On the outer side of an ankle brace, one pin is both the hinge's pivot and the shaft that an angle encoder reads. It must turn with the foot's fork and must not creep out.

Distances run outward from the fork's inner face, which lies against a foam pad on the ankle bone, so nothing may stand proud there.
- 0 to 5 mm: the fork's inner cheek, bored 6.35, with an M3 tapped hole from its rear edge at 2.5 mm.
- 5 to 9.4 mm: slot with the calf's bush, bore 6.40.
- 9.4 to 11.6 mm: outer cheek, bored 6.35.
- 13.2 mm: a bracket begins, with a 7.5 mm hole.
- 16.9 to 21.2 mm: a second bush, bore 6.43.
- 21.2 mm: the encoder's mounting face. It needs 13 mm of shaft, 6.332 to 6.35 mm in diameter.

The hinge carries 700 N across the slot and swings 50° at every step, near sweat. Two a year.

The encoder has the tightest demand, so it sets the diameter: 6.34 mm over the full length. This leaves 0.06 mm in the calf's bush and 0.09 mm in the second. Stainless 303 turns well and resists sweat. Strength is no issue: 700 N over two sections of 31.6 mm² is 11 MPa.

The length is 21.2 + 13 = 34.2 mm, flush with the fork's inner face.

Two grooves hold it. The first is 2.8 mm wide and 5.8 mm in diameter, centred 2.5 mm from the inner end. The fork's set screw bears on its floor, so the shaft turns with the foot and any burr stays below the running diameter.

The second takes a 5 mm E-clip just outside the fork, from 11.7 to 12.5 mm. It stops the shaft from walking inward. The 0.7 mm clip fits in the 1.6 mm gap before the bracket. This deep groove is outside the loaded length. Both ends have 0.3 mm chamfers for assembly.

The model, in CadQuery:

```python
"""Encoder shaft."""

import cadquery as cq

CALF_WALL = 5.7
LEAD_IN = 0.3
POCKET_Y = 50.3
SEAT = 52
TONGUE_T = 4
SLOT_PLAY = 0.2
CHEEK_IN = 5
CHEEK_OUT = 2.2
SLOT_W = TONGUE_T + 2 * SLOT_PLAY
FORK_H = CHEEK_IN + SLOT_W + CHEEK_OUT
FORK_IN = SEAT - TONGUE_T - SLOT_PLAY - CHEEK_IN
PIVOT, PIVOT_PLAY, PIN_GROOVE = 6.35, 0.01, (5.8, 2.8)  # 1/4 in: the HEDS-5600 takes a shaft of 6.332 to 6.35
PIN_CLIP = (5, 11, 0.7)
CLIP_PLAY = 0.1
GUIDE_Y = POCKET_Y + CALF_WALL
PLATE_T = 8
STUB = 13  # shaft inside the encoder
SHAFT_L = GUIDE_Y + PLATE_T + STUB - FORK_IN


def turned(profile):
    """A solid of revolution about z from (radius, z) corners."""
    return cq.Workplane("XZ").polyline(profile).close().revolve(360, (0, 0, 0), (0, 1, 0))


CLIP_GROOVE = (FORK_H + CLIP_PLAY, FORK_H + 2 * CLIP_PLAY + PIN_CLIP[2])
length = SHAFT_L

r, c = (PIVOT - PIVOT_PLAY) / 2, LEAD_IN
groove = lambda d, low, high: [(r, low), (d / 2, low), (d / 2, high), (r, high)]
seat = [(CHEEK_IN + s * PIN_GROOVE[1]) / 2 for s in (-1, 1)]

result = turned([
    (0, 0),
    (r - c, 0),
    (r, c),
    *groove(PIN_GROOVE[0], *seat),
    *groove(PIN_CLIP[0], *CLIP_GROOVE),
    (r, length - c),
    (r - c, length),
    (0, length),
])
```
